This housing swings 125 degrees each way round the end of a robot's forearm and carries the last reducer. Datum: the point where the swing axis (y) crosses the tool axis (tool toward -x), in mm.
- The forearm's end fills y -48 to 42 between its sides. Toward the tool it reaches 68 mm from the swing axis, 46 below y 10.
- Swing reducer: face y 76, spigot 134, 12 M6 on 149.
- Opposite: bearing 68 across, y -62 to -74; seal 62 across, inboard of it.
- Three spur gears beyond y -76, at x 0, -45 and -90. The middle one runs on a 12 mm pin; the last one's shaft has a 32 mm bearing (y -62 to -72) and a 24 mm needle bearing (y -32 to -45). A mitre gear on its inner end (39 across, y -11 to -28) drives its twin on the last reducer's input (x -101 to -118).
- A cover closes the gears at y -76.
- Last reducer: face x -108, spigot 64, four M8 at 102 square, 8 mm pin at y 42.6, z 29.8.
- The gauge that zeroes the axes puts a 5 mm pin into the rim from +z, at x 0, y 62.
- Peak torques: 787 N m swing, 522 N m tool.
- It hangs a metre out from the elbow, so weight counts. Grease inside, splash outside. 1,500 a year.

Each kilogram here costs the elbow about 10 N m, so the housing is aluminium. A fork with gear rooms inside is a job for a core, hence sand-cast A356, aged to T6, machined, tumbled and painted.

The two sides are 24 mm thick, from 52 to 76 mm either side of the centre, which clears the forearm's end. Twelve M6 at 74.5 mm radius take the swing torque at 0.9 kN each. Four M8 at 72 mm take the tool torque at 1.8 kN each. A reamed hole beside the last reducer's spigot takes a pin that sets its angle.

The bores for the bearings and the idler's pin are all cut from the gear side in one clamping, which keeps the 45 mm gear centres true. Each bearing of the last shaft sits between a lip and a circlip groove. The swing reducer's seat is cut from the other side, so its line with the opposite bearing depends on the fixture.

The part in CadQuery (millimetres):

```python
"""Wrist housing."""

import math
import cadquery as cq


def polar(r, angle, centre=(0, 0)):
    return centre[0] + r * math.cos(math.radians(angle)), centre[1] + r * math.sin(math.radians(angle))


def ring(r, count, first=0, centre=(0, 0)):
    return [polar(r, first + 360 * k / count, centre) for k in range(count)]


def grid(us, vs):
    return [(u, v) for u in us for v in vs]


DRAFT = 1
STOCK = 3
LEAD = 0.5
MASTER, MASTER_DEPTH = 5, 8
PITCHES = {5: 0.8, 6: 1, 8: 1.25}
CIRCLIPS = {24: (20.6, 25.2, 1.2), 32: (27.6, 33.7, 1.2)}  # DIN 472: inside, outside, thickness

IDLER_AT = (-1.5 * (30 + 30) / 2, 0)  # module 1.5, 30 teeth on both gears
OUTPUT_AT = (2 * IDLER_AT[0], 0)
J6_INLET = (-100, 0)
J6_DOWEL = polar(52, 35)
LIP_FACE = -29
J5_CASE_SCREWS = ring(74.5, 12, 15)
FORK_IN = 52
FORK_OUT = 76
J6_SEAT = -108
WRIST_COVER = [(51, -17), (51, 17), (26, 46), (-116, 46), (-141, 17), (-141, -17), (-116, -46), (26, -46)]
WRIST_COVER_SCREWS = [*grid((20, -45, -110), (-37, 37)), (42, 0), (-132, 0)]
J6_CASE_SCREWS = grid((-51, 51), (-51, 51))
POINT = math.tan(math.radians(20))  # of a carbide drill, per unit of radius


def up(y):
    """A workplane that faces +Y, with x along X."""
    return cq.Workplane(cq.Plane(origin=(0, y, 0), xDir=(1, 0, 0), normal=(0, 1, 0)))


def down(y):
    """A workplane that faces -Y, with its axes along X and Z."""
    return cq.Workplane("XZ", origin=(0, y, 0))


def back(x):
    """A workplane that faces -X, with its axes along Z and Y."""
    return cq.Workplane("ZY", origin=(x, 0, 0))


def polygon(points):
    return cq.Sketch().face(cq.Wire.makePolygon(points, close=True))


def turned(on, places, line):
    """Round cutters that go down from a workplane, from their (radius, z) line."""
    tool = cq.Workplane("XZ").polyline([(0, 0), *line]).close().revolve(360, (0, 0), (0, 1)).val()
    return on.pushPoints(places).eachpoint(lambda at: tool.moved(at), True)


def bore(on, d, depth, at=(0, 0), fit=True):
    r = d / 2
    mouth = [(r + LEAD, 0), (r, -LEAD)] if fit else [(r, 0)]
    return turned(on, [at], [*mouth, (r, -depth), (0, -depth)])


def drilled(on, places, d, depth):
    return turned(on, places, [(d / 2, 0), (d / 2, -depth), (0, -depth - POINT * d / 2)])


def stepped(on, places, d, depth, drill, drill_depth):
    return turned(on, places, [
        (d / 2, 0), (d / 2, -depth), (drill / 2, -depth),
        (drill / 2, -drill_depth), (0, -drill_depth - POINT * drill / 2),
    ])


def tapped(on, places, size, depth):
    drill = round((size - PITCHES[size]) * 10 + 0.01) / 10
    return stepped(on, places, size, depth, drill, depth + 2.5 * PITCHES[size])


def reamed(on, places, d, depth):
    return stepped(on, places, d, depth, d - 0.2, depth + 1.5)


# Skin
heel = J6_SEAT - 5
touch = math.degrees(math.atan2(65, heel) - math.acos(83 / math.hypot(heel, 65)))
hood_wire = (
    cq.Workplane("XY")
    .moveTo(heel, -65)
    .lineTo(*polar(83, -touch))
    .threePointArc(polar(83, -touch / 2), (83, 0))
    .threePointArc(polar(83, touch / 2), polar(83, touch))
    .lineTo(heel, 65)
    .close()
    .val()
)
hood = cq.Sketch().face(hood_wire).vertices("<X").fillet(4).reset()
seat = (
    polygon([(heel, -65), (-92, -65), (-66, -30), (-66, 30), (-92, 65), (heel, 65)])
    .vertices(">>X[1]").fillet(10).reset()
    .vertices("<X or >X").fillet(4).reset()
)
cover = polygon(WRIST_COVER).vertices().fillet(12).reset()

skin = (
    up(FORK_IN).placeSketch(hood).extrude(FORK_OUT + STOCK - FORK_IN, taper=DRAFT)
    .union(down(FORK_IN).placeSketch(seat).extrude(FORK_IN + 64, taper=DRAFT))
    .union(down(FORK_IN).placeSketch(cover).extrude(FORK_IN + FORK_OUT + STOCK, taper=0.6))
)

# Core
room = (
    polygon([(60, -70), (60, 70), (-102, 70), (-63, 16), (-63, -16), (-102, -70)])
    .vertices(">>X[1]").fillet(15).reset()
)
# room for the last mitre pair
mitre_room = (
    down(0)
    .moveTo(-115, -21.5)
    .lineTo(OUTPUT_AT[0], -21.5)
    .threePointArc((OUTPUT_AT[0] + 21.5, 0), (OUTPUT_AT[0], 21.5))
    .lineTo(-115, 21.5)
    .close()
    .extrude(-LIP_FACE)
)
core = (
    down(FORK_IN).placeSketch(room).extrude(2 * FORK_IN)
    .union(up(6).circle(142 / 2).extrude(FORK_IN - 6))
    .union(up(40).circle(128 / 2).extrude(FORK_OUT + STOCK - 40))
    .union(down(-40).circle(56 / 2).extrude(FORK_OUT + STOCK - 40))
    .union(down(FORK_IN).center(-128, 0).rect(34, 100).extrude(FORK_IN + 64))
    .union(mitre_room)
    .union(back(-98).circle(46 / 2).extrude(-98 - heel))
    .cut(back(-86).pushPoints(J6_CASE_SCREWS).circle(20 / 2).extrude(-86 - J6_SEAT))
)

piece = skin.cut(core)

# J5 side
piece = (
    piece
    .cut(up(FORK_OUT).center(-15, 0).rect(206, 176).extrude(STOCK))
    .cut(bore(up(FORK_OUT), 134, FORK_OUT - FORK_IN + 1))
    .cut(tapped(up(FORK_OUT), J5_CASE_SCREWS, 6, 13))
)

# Cover side
piece = (
    piece
    .cut(down(-FORK_OUT).center(-45, 0).rect(200, 100).extrude(STOCK))
    .cut(bore(down(-FORK_OUT), 68, FORK_OUT - 62))
    .cut(bore(down(-62), 62, 62 - FORK_IN + 1))
    .cut(bore(down(-FORK_OUT), 32, FORK_OUT - 62, OUTPUT_AT))
    .cut(bore(down(-62), 28, 13, OUTPUT_AT, fit=False))
    .cut(bore(down(-49), 24, 17, OUTPUT_AT))
    .cut(bore(down(-32), 21, LIP_FACE + 1 + 32, OUTPUT_AT, fit=False))
    .cut(down(-72).pushPoints([OUTPUT_AT]).circle(CIRCLIPS[32][1] / 2).extrude(1.3))
    .cut(down(-45).pushPoints([OUTPUT_AT]).circle(CIRCLIPS[24][1] / 2).extrude(1.3))  # behind the needle bearing
    .cut(reamed(down(-FORK_OUT), [IDLER_AT], 12, 17))
    .cut(tapped(down(-FORK_OUT), WRIST_COVER_SCREWS, 5, 11))
)

# J6 seat
piece = (
    piece
    .cut(back(J6_SEAT).center(0, 12.5).rect(160, 155).extrude(36).edges("|X").fillet(11))
    .cut(bore(back(J6_SEAT), 64, 3.5))
    .cut(bore(back(J6_SEAT + 3.5), 52, -96 - J6_SEAT - 3.5, fit=False))
    .cut(tapped(back(J6_SEAT), J6_CASE_SCREWS, 8, 14))
    .cut(reamed(back(J6_SEAT), [J6_DOWEL[::-1]], 8, 10))
)

# A drilling with an M6 thread at its mouth, for a nipple or a plug, and the mastering hole
piece = (
    piece
    .cut(drilled(up(FORK_OUT), [J6_INLET], 5, 52))
    .cut(tapped(up(FORK_OUT), [J6_INLET], 6, 9))
    .cut(drilled(cq.Workplane("XY", origin=(0, 0, 83)), [(0, 62)], MASTER, MASTER_DEPTH))
)

result = piece
```
